- Joins an upright and a level tube at the foot of a hanging camera frame, at 90° and flush outside.
- Both tubes are 35 mm square, and their ends are opened to 30.6 mm square for a depth of 40 mm.
- Datum: the point where the tubes' axes cross. Each tube ends 37.5 mm from it.
- Each tube has 5.5 mm holes in two opposite walls, those parallel to the frame's plane, at 13 and 29 mm from its end.
- Worst load: about 21 N m of bending in the frame's plane at either tube's end, from a 20 kg head while the frame brakes.
- The frame must come apart with hand tools.
- Rain and outdoor use; 24 a year.

Because the frame must come apart, the corner plugs into both tubes and is screwed. Each spigot is 30.5 mm square and 38 mm long, 0.1 mm under its socket. M5 threads from both faces meet the tubes' holes.

The piece is milled from 6061 plate, with the spigots stepped from both faces. A cutter leaves a radius at a spigot's root, which would hold the tube off its shoulder, so round reliefs are cut there. They narrow the neck to 21.5 mm. At 21 N m over 30.5 × 21.5² / 6 = 2,350 mm³ that is 9 MPa, so the relief costs nothing that matters.

The inner corner has a 12 mm fillet. Outside, a 30 mm chamfer takes off 43 g and still leaves a throat of 33 mm, close to the tubes' own 35.

The part in build123d (millimetres):

```python
"""Corner."""

import math
from build123d import *

THREADS = {2.5: (0.45, 2.05, 2.9, 5), 3: (0.5, 2.5, 3.4, 6), 4: (0.7, 3.3, 4.5, 7.5), 5: (0.8, 4.2, 5.5, 9.5), 6: (1, 5, 6.6, 11), 8: (1.25, 6.8, 9, 14)}
TUBE = 35
CORNER_LEG, CORNER_CHAMFER, CORNER_GUSSET = 37.5, 30, 12
SPIGOT, SPIGOT_L, SPIGOT_SCREWS, SPIGOT_RELIEF = 30.5, 38, (13, 29), 3.5
DOWN = (Align.CENTER, Align.CENTER, Align.MAX)
Z = Vector(0, 0, 1)


def at(point, way=Z):
    """The place of a hole or screw whose mouth looks this way."""
    return Location(Plane(origin=point, z_dir=way))


def bore(d, depth):
    Cylinder(d / 2, depth, align=DOWN, mode=Mode.SUBTRACT)


def tap(m, depth):
    """A blind thread; the tap drill goes three pitches deeper."""
    bore(m, depth)
    bore(THREADS[m][1], depth + 3 * THREADS[m][0])


def chamfered(points):
    """The corners of an outline; a third number chamfers that corner."""
    corners = []
    for before, point, after in zip([points[-1], *points], points, [*points[1:], points[0]]):
        for other in (before, after) if len(point) > 2 else (None,):
            k = point[2] / math.dist(point[:2], other[:2]) if other else 0
            corners.append(tuple(p + k * (q - p) for p, q in zip(point[:2], other or point)))
    return corners


def corners_near(sketch, *points):
    return [sketch.vertices().sort_by_distance((*point, 0))[0] for point in points]


def spigot():
    """Reaches from the origin along +y into a tube; reliefs at its root let the tube's end seat."""
    with BuildPart() as plug:
        with BuildSketch():
            Polygon(*chamfered([(-SPIGOT / 2, 0), (SPIGOT / 2, 0), (SPIGOT / 2, SPIGOT_L, 1), (-SPIGOT / 2, SPIGOT_L, 1)]), align=None)
            with Locations((-SPIGOT / 2, SPIGOT_RELIEF + 1), (SPIGOT / 2, SPIGOT_RELIEF + 1)):
                Circle(SPIGOT_RELIEF + 1, mode=Mode.SUBTRACT)
        extrude(amount=SPIGOT / 2, both=True)
        with Locations(*[at((0, s, face * SPIGOT / 2), Z * face) for s in SPIGOT_SCREWS for face in (-1, 1)]):
            tap(5, 12)
            bore(THREADS[5][1], SPIGOT / 2)
    return plug.part


h, leg = TUBE / 2, CORNER_LEG
with BuildPart() as corner:
    with BuildSketch() as outline:
        Polygon(*chamfered([(h, -h, CORNER_CHAMFER), (h, leg), (-h, leg), (-h, h), (-leg, h), (-leg, -h)]), align=None)
        fillet(corners_near(outline, (-h, h)), CORNER_GUSSET)
    extrude(amount=h, both=True)
    with Locations((0, leg), Location((-leg, 0), 90)):
        add(spigot())

result = corner.part
```
